- In a binocular head, two arms swing about one light beam. This piece sits in the lower arm and carries the pivot of the upper one.
- Datum: the plane on which the upper arm turns.
- Lower arm, aluminium: a 32 mm bore from 1 to 7 mm below the datum, in a hub 38 mm across. Two M2 set screws point at the axis 3.5 mm below the datum, 100 degrees apart.
- Pivot stud: M22 x 0.75, reaching 5 mm down. It seats on the datum plane and pulls with 128 N.
- A 2 x 5 mm stop pin, 13.8 mm off the axis, must stand 1.5 mm above the datum. It stands 90 degrees from one set screw and 170 from the other.
- A 20 N push at 57 mm radius may drive the upper arm against the pin.
- Stray light must not reflect.
- 2,000 a year.

The upper arm needs a flat face to turn on, and the lower arm's bore starts 1 mm below it. A flange 1 mm thick and 37.5 mm across fills that step, and a 31.96 mm spigot locates the plug in the bore.

It is turned from brass C360, which rubs well under a greased aluminium arm, and blackened against stray light. The M22 thread runs through all 6 mm, so the stud's whole thread is in before it seats.

The stop pin is pressed 3.5 mm into a 1.98 mm reamed hole. A push of 20 N at 57 mm puts 1,140 / 13.8 = 83 N on it, or 26 MPa in shear.

The same push tries to turn the plug in its bore. Two dimples, 2.05 mm wide and 2.15 mm deep, take the set screws, which carry about 1,140 / 16 = 71 N between them. They also set the pin's angle. The wall behind them is still 2.2 mm thick at the drill's tip.

The model, in OpenSCAD:

```openscad
// Hinge plug. Two set screws in its dimples hold it, and set the angle of its stop pin.

$fn = 180;

ARM_DROOP = 20;
STOP_R = 13.8;
STUD_THREAD = 22;
PLUG_ANGLES = [-130, 130];

edge = 0.2;
eps = 0.5;

// A hole down from the origin, with a conical end.
module drilled(d, depth) {
    rotate_extrude()
        polygon([
            [0, eps],
            [d / 2, eps],
            [d / 2, -depth],
            [0, -depth - 0.3 * d]
        ]);
}

// A drilled hole, reamed to 0.5 above its full depth.
module reamed(d, depth) {
    drilled(round((d - 0.2) * 10) / 10, depth);
    translate([0, 0, -depth + 0.5])
        cylinder(d = d, h = depth - 0.5 + eps);
}

// A hole toward the Z axis.
module radial(d, depth, r, angle, z) {
    rotate([0, 0, angle])
        translate([r, 0, z])
            rotate([0, 90, 0])
                drilled(d, depth);
}

// A round piece; its square outer edges are broken.
module blank() {
    body_r = 31.96 / 2;
    flange_r = 37.5 / 2;
    rotate_extrude()
        polygon([
            [STUD_THREAD / 2, -6],
            [body_r - edge, -6],
            [body_r, -6 + edge],
            [body_r, -1],
            [flange_r - edge, -1],
            [flange_r, -1 + edge],
            [flange_r, -edge],
            [flange_r - edge, 0],
            [STUD_THREAD / 2, 0]
        ]);
}

difference() {
    blank();

    // Stop pin
    rotate([0, 0, -2 * ARM_DROOP])
        translate([STOP_R, 0, 0])
            reamed(1.98, 4.2);

    // Set screw dimples
    for (a = PLUG_ANGLES)
        radial(2.05, 2.15, 16, a, -3.5);
}
```
